The suction of a small robot vacuum comes from this fan wheel. Datum: the motor's axis at the inner face of the casing's cover; Z points away from the motor, toward the inlet.
- Motor shaft: 3.0 across, knurled, ending at Z 8.5. Two screw heads at radius 8.5 reach Z 1.6.
- The casing's spiral wall comes within 30 of the axis. Its floor is at Z 12, with an inlet 27 across.
- A separate shroud ring, outside radius 28, is welded on with its flat face at Z 9.8. Its weld holes will follow this part's layout.
- Speed 15,000 rpm, anticlockwise seen from the inlet; torque 4 mN m.
- Target: 1.3 kPa with the inlet blocked.
- Filtered air, some fine dust. Low vibration matters, as people hear it.
- One per machine, 100,000 a year.

Pressure comes from rim speed, so I take the radius that the shroud allows, 28 mm, which stays 2 mm off the spiral wall. At 15,000 rpm the rim runs at 44 m/s, and air density times speed squared is 2.3 kPa. The target needs 56% of that, which must be tested.

Seven blades curve backward from just outside the inlet's radius, sweeping 65 degrees. They are 5.2 mm high on a back plate of 1.4 mm. The plate sits at Z 3.2, clear of the screw heads.

Spinning stress is about 1,050 x 44² = 2 MPa, so plain ABS will do, and it welds well to a shroud of the same plastic. Each blade carries a 1.2 mm stud for that weld.

Blades and hub lie in one half of the mould, so they run true to the bore. The gate is beside the bore, where its scar hardly upsets the balance. The bore is 2.97, a press fit on the knurl.

CAD program (OpenSCAD, mm):

```openscad
// Impeller.

$fn = 96;

TIGHT = 0.01;  // interference of steel in plastic, as a share of the diameter
LEAD_IN = 0.3;  // chamfer at the mouth of a seat
IMPELLER_R = 28;
EYE_D = 27;
BLADES = 7;
BLADE_T = 1.4;
BLADE_SWEEP = -65;
BLADE_H = 5.2;
BLADE_DRAFT = 1.5;
FAN_SHAFT_D = 3;
FILLET_R = BLADE_T / 2;
eps = 0.01;

// How far a wall at that draft moves over a height.
function lean(height, angle) = height * tan(angle);

function polar(r, angle) = [r * cos(angle), r * sin(angle)];

// Centre of the circle through three points.
function arc_centre(p, q, s) =
    let (b = q - p, c = s - p, d = 2 * (b[0] * c[1] - b[1] * c[0]))
    p + [c[1] * (b * b) - b[1] * (c * c), b[0] * (c * c) - c[0] * (b * b)] / d;

// Fillet from the floor at z up to a wall that starts at x and leans back by the angle.
function foot(r, x, z, angle, steps = 8) =
    let (cx = x + r * tan((90 - angle) / 2))
    [for (i = [0:steps])
        let (t = 270 - (90 - angle) * i / steps)
        [cx + r * cos(t), z + r + r * sin(t)]];

// Root, middle and tip of a backward-curved blade.
root = polar(EYE_D / 2 + 0.5, 0);
middle = polar(IMPELLER_R - 7, 0.58 * BLADE_SWEEP);
tip = polar(IMPELLER_R - 0.9, BLADE_SWEEP);

centre = arc_centre(root, middle, tip);
blade_r = norm(root - centre);
root_angle = atan2(root[1] - centre[1], root[0] - centre[0]);
tip_angle = atan2(tip[1] - centre[1], tip[0] - centre[0]);

// Half of the blade's cross-section, with the fillet at its foot.
module blade_half() {
    half_t = (BLADE_T + 0.2) / 2;
    fillet = foot(FILLET_R, half_t, BLADE_T, BLADE_DRAFT);
    polygon(concat(
        [[0, BLADE_T - eps], [fillet[0][0], BLADE_T - eps]],
        fillet,
        [[half_t - lean(BLADE_H, BLADE_DRAFT), BLADE_T + BLADE_H], [0, BLADE_T + BLADE_H]]
    ));
}

module blade() {
    translate(centre) {
        rotate(tip_angle)
            rotate_extrude(angle = root_angle - tip_angle, $fn = 180)
                translate([blade_r, 0]) {
                    blade_half();
                    mirror([1, 0]) blade_half();
                }
        // round ends
        for (a = [tip_angle, root_angle])
            rotate(a)
                translate([blade_r, 0, 0])
                    rotate_extrude($fn = 48)
                        blade_half();
    }
}

// Back plate at z = 0, with the hub.
module plate() {
    rotate_extrude()
        polygon(concat(
            [[0, 0], [IMPELLER_R + 2, 0], [IMPELLER_R + 2, BLADE_T]],
            foot(FILLET_R, 5, BLADE_T, 45),
            [[3.4, BLADE_T + 1.6], [3.2, 5.5], [0, 5.5]]
        ));
}

module blade_studs() {
    for (k = [0:BLADES - 1])
        rotate(360 * k / BLADES)
            translate([middle[0], middle[1], BLADE_T + BLADE_H - eps])
                cylinder(d = 1.2, h = 1.1 + eps, $fn = 48);
}

module shaft_hole() {
    r = FAN_SHAFT_D * (1 - TIGHT) / 2;
    rotate_extrude()
        polygon([
            [0, -eps], [r + LEAD_IN + eps, -eps], [r, LEAD_IN],
            [r, 5.5 + eps], [0, 5.5 + eps]
        ]);
}

difference() {
    union() {
        intersection() {
            union() {
                plate();
                for (k = [0:BLADES - 1])
                    rotate(360 * k / BLADES) blade();
            }
            // the rim, flush with the blades' tips
            translate([0, 0, -eps])
                cylinder(r = IMPELLER_R, h = BLADE_T + BLADE_H + 2 * eps, $fn = 240);
        }
        blade_studs();
    }
    shaft_hole();
}
```
